- One of two upright side plates of the bracket that carries a digger's arm and swings 50 degrees each way. Inner faces are 100 mm apart. 2,000 a year.
- Datum: the boom's foot pin, held in a 56 mm boss.
- Boom cylinder's pin, 24 mm: 24 back, 178 up; 25 kN on each plate.
- Travel lock pin, 24 mm: 108 forward, 19 up.
- Kingpin's axis: 122 back. The frame's nose, 80 mm wide, starts 82 back and lies between heights 0 and 130.
- Cross plates, 20 mm thick, join the pair at heights −25 to −5 and 145 to 165, from 62 to 163 back.
- A web, 10 mm thick, also joins them, from height −133 to 165 and from 52 to 62 back.
- A stop block on the frame, 23 behind the kingpin and 40 to 85 from the middle, at heights 64 to 100, ends the swing with 60 kN.
- A swing lever is welded underneath, top at −133, from 52 to 114 back. It brings up to 96 kN fore and aft.

Holding three pins, two cross plates, a web and a lever in one plane calls for a single plate, so each cheek is laser-cut from 20 mm S355.

The back is cut out in a C. Its opening runs from −5 to 145 mm in height and begins 74 mm behind the foot pin, so the frame's nose can pass as the bracket turns. The opening's front edge also meets the stop block, and no separate striker is needed. Its inner corners have a 6 mm radius.

At the bottom the plate narrows to the lever's 62 mm: 96 kN over 62 x 20 mm is 77 MPa in shear. Above that it widens quickly, since bending grows with height. The weld toe there is still the place to watch.

The boss's hole is 56.4 mm, a loose fit for welding. Both 24 mm holes are cut small and reamed through the pair after welding, so that the pins slide in.

The part in OpenSCAD (millimetres):

```openscad
// Swing cheek, from the side: x runs back from the kingpin's axis and y up from the ground, so the foot pin is at (-122, 470).

$fn = 96;

PLATE_T = 10;
LUG_T = 20;
PIN_D = 24;
BOSS_D = 56;
BOOM_PIVOT = [-122, 470];
BOOM_RAM_PIN = [-98, 648];
TRAVEL_PIN = [-230, 489];
WINDOW_X = -48;
WINDOW_Z = [465, 615];
CHEEK_BACK = 41;
CROSS_FRONT = -60;
LEVER_TOP = 337;
LEVER_X = [CROSS_FRONT - PLATE_T, -8];

function radius(c) = len(c) > 2 ? c[2] : 0;

// Direction of the straight run that leaves circle a and meets circle b.
function heading(a, b) =
    let (span = [b.x - a.x, b.y - a.y])
    atan2(span.y, span.x) + asin((radius(a) - radius(b)) / norm(span));

// The outline that runs anticlockwise round circles [x, y, r]: r < 0 is a hollow, and without r it is a corner.
module belt(circles) {
    n = len(circles);
    polygon([
        for (i = [0 : n - 1])
            let (
                c = circles[i],
                r = radius(c),
                start = heading(circles[(i + n - 1) % n], c),
                end = heading(c, circles[(i + 1) % n]),
                turn = (end - start + 540) % 360 - 180,
                steps = r == 0 ? 0 : ceil(abs(turn) / 360 * $fn)
            )
            for (k = [0 : steps])
                let (a = start + turn * k / max(steps, 1))
                [c.x + r * sin(a), c.y - r * cos(a)]
    ]);
}

// A flat piece on z = 0 with the outline of its children; each of holes is [diameter, places].
module plate(thickness, holes = []) {
    linear_extrude(thickness)
        difference() {
            children();
            for (hole = holes, place = hole[1])
                translate(place)
                    circle(d = hole[0]);
        }
}

low = WINDOW_Z[0];
high = WINDOW_Z[1];

plate(LUG_T, [[PIN_D, [BOOM_RAM_PIN, TRAVEL_PIN]], [BOSS_D + 0.4, [BOOM_PIVOT]]])
    belt([
        [BOOM_RAM_PIN.x, BOOM_RAM_PIN.y, 38],
        [TRAVEL_PIN.x, TRAVEL_PIN.y, 27],
        [LEVER_X[0], LEVER_TOP],
        [LEVER_X[1], LEVER_TOP],
        [LEVER_X[1] + 8, 381, -8],
        [CHEEK_BACK - 6, 395, 6],
        [CHEEK_BACK, low],
        [WINDOW_X + 6, low + 6, -6],
        [WINDOW_X + 6, high - 6, -6],
        [CHEEK_BACK, high],
        [CHEEK_BACK - 6, high + LUG_T + 2, 6]
    ]);
```
